- An encoder rides on the end of a motor shaft, on its own bearings. This part keeps its frame from turning, yet mustn't load those bearings.
- Datum: the shaft's axis. The motor's bracket has two M3 threads on a 51 circle at 0° and 180°; the encoder frame has two on the same circle at 90° and 270°.
- Bracket and frame face each other across this part, and each touches it only round its own threads. All four screw heads are 5.6 wide and 2.4 high, and the side opposite has room for them: the frame has 6.6 holes, through which the bracket's screws are also driven, and the bracket lies 3.5 back under the frame's screws.
- The encoder seats on a 1:10 taper, so 0.01 of error in diameter moves it 0.1 along the shaft. Allow 0.2 either way, plus a slight tilt.
- Torque to hold: only the drag of two small bearings.
- The middle must stay open for the shaft, 9 across, and the encoder's hub on it, 12 across.
- Near 100 °C, for the motor's life; 5,000 a year.

The part has to be stiff round the axis and soft along it, which suits a flat ring of thin strip. It is blanked in one stroke from 0.3 stainless spring steel.

The ring is 3 wide on the 51 circle, with four eyes of 7 round 3.2 holes. Bracket and frame eyes alternate, so four arcs, each about 33 long between eyes, join the two sides. Being ten times as wide as it is thick, each arc is a hundred times stiffer in bending in its own plane than out of it.

Treated as a straight strip, an arc moved 0.2 along the shaft sees 3 × 190,000 × 0.2 × 0.3/33² = 31 MPa. All four together push back with about 0.35 N, which the bearings won't notice.

The eyes run into the ring with 1.5 fillets. The ring's inside is 48, or 44 between the eyes, well clear of hub and shaft.

The part in build123d (millimetres):

```python
"""Encoder flexure."""

from math import cos, radians, sin
from build123d import *

FRAME_SCREWS = 51
FLEXURE_T = 0.3
FLEXURE_W = 3
FLEXURE_EYE_R = 3.5
BOARD_HOLE = 3.2


def polar(r, angle):
    return r * cos(radians(angle)), r * sin(radians(angle))


def circle_of(pcd, count, first):
    return [polar(pcd / 2, first + 360 * k / count) for k in range(count)]


FRAME_HOLES = circle_of(FRAME_SCREWS, 2, 0)
FRAME_FEET = circle_of(FRAME_SCREWS, 2, 90)


def flexure_outline():
    """A slender ring with four eyes: two for the bracket, and between them two for the frame."""
    with BuildSketch() as outline:
        Circle((FRAME_SCREWS + FLEXURE_W) / 2)
        Circle((FRAME_SCREWS - FLEXURE_W) / 2, mode=Mode.SUBTRACT)
        with Locations(*FRAME_HOLES, *FRAME_FEET):
            Circle(FLEXURE_EYE_R)
        fillet([v for v in outline.vertices() if min(abs(v.X), abs(v.Y)) > 1], 1.5)
    return outline.sketch


with BuildPart() as flexure:
    extrude(flexure_outline(), FLEXURE_T)
    with Locations(*FRAME_HOLES, *FRAME_FEET):
        Hole(BOARD_HOLE / 2)

result = flexure.part
```
